A fishing drone hangs its bait from a ring in a slot, and drops it when a sliding bolt is drawn out of the ring. Design the bolt. Distances are along its axis, aft from the slot's middle.
- The slot is 5 mm wide. In front of it is a plastic cheek from -6.5 to -2.5; behind it are guides from 2.5 to 8.5 and from 12 to 15.9. All bores are 3.2 mm; at their lower side the slot's edges are 5.7 mm apart.
- Load: 30 N on the ring, anywhere in the slot.
- Stroke: 10 mm aft, after which the slot must be clear.
- A flat link, centred 1.65 mm beside the axis, pulls and pushes it by a 2 mm cross pin at 22, in a channel 7.4 mm wide. A stalled servo can pull with 190 N.
- Salt water and sand, with no grease.
- 3,000 a year.

With plastic on both sides of the slot, this is a short beam: 30 N x 5.7 mm / 4 = 43 N mm. At 3 mm diameter that is 16 MPa, and the 3.2 mm bores leave room for salt and a little sand. Stainless 316 needs no coating that could wear off.

The shank is 22.5 mm long, so the shut tip is flush with the cheek's front face. After 10 mm it stands 1 mm behind the slot. A 0.5 mm chamfer leads it back into the cheek.

Behind the guides a 6 mm head carries a tongue 2 mm thick, with a 2.1 mm eye for the cross pin. Beside the eye about 7.5 mm² of steel remain, so 190 N pulls with 25 MPa. The link's offset adds about 125 MPa of bending, still below yield.

It is turned from bright bar of the head's size, which needs no cut on the largest diameter; then the tongue is milled and the eye drilled.

The model, in FreeCAD:

```python
"""Release pin. The pin points down from its head at z = 0; the head's tongue takes the link.

z = 0 lies 16 mm aft of the slot's middle, and +z points aft.
"""

import FreeCAD as App
import Part
from FreeCAD import Vector

HOOK_D = 3
HOOK_TIP = -6.5
HOOK_POINT = 0.5
GUIDE_END = 16
HOOK_HEAD_D, HOOK_HEAD, HOOK_TONGUE, HOOK_EYE = 6, 2, (2, 6.5), 6
CLEVIS_HOLE = 2.1


def across(p):
    """The same point on the other side of the plane x = 0."""
    return (-p[0], *p[1:])


def both(points):
    return [q for p in points for q in ((p, across(p)) if p[0] else (p,))]


HOOK_LENGTH = GUIDE_END - HOOK_TIP

top = HOOK_HEAD + HOOK_TONGUE[1]
point = Part.makeCone(HOOK_D / 2 - HOOK_POINT, HOOK_D / 2, HOOK_POINT, Vector(0, 0, -HOOK_LENGTH))
shank = Part.makeCylinder(HOOK_D / 2, HOOK_LENGTH - HOOK_POINT, Vector(0, 0, HOOK_POINT - HOOK_LENGTH))
head = Part.makeCylinder(HOOK_HEAD_D / 2, top)
hook = shank.multiFuse([point, head]).removeSplitter()

for p in both([((HOOK_TONGUE[0] + HOOK_HEAD_D) / 2, 0, HOOK_HEAD)]):
    corner = Vector(*p) - Vector(HOOK_HEAD_D / 2, HOOK_HEAD_D, 0)
    hook = hook.cut(Part.makeBox(HOOK_HEAD_D, 2 * HOOK_HEAD_D, top, corner))

eye = Part.makeCylinder(CLEVIS_HOLE / 2, HOOK_HEAD_D, Vector(-HOOK_HEAD_D / 2, 0, HOOK_EYE), Vector(1, 0, 0))
hook = hook.cut(eye)

result = hook
Part.show(result)
```
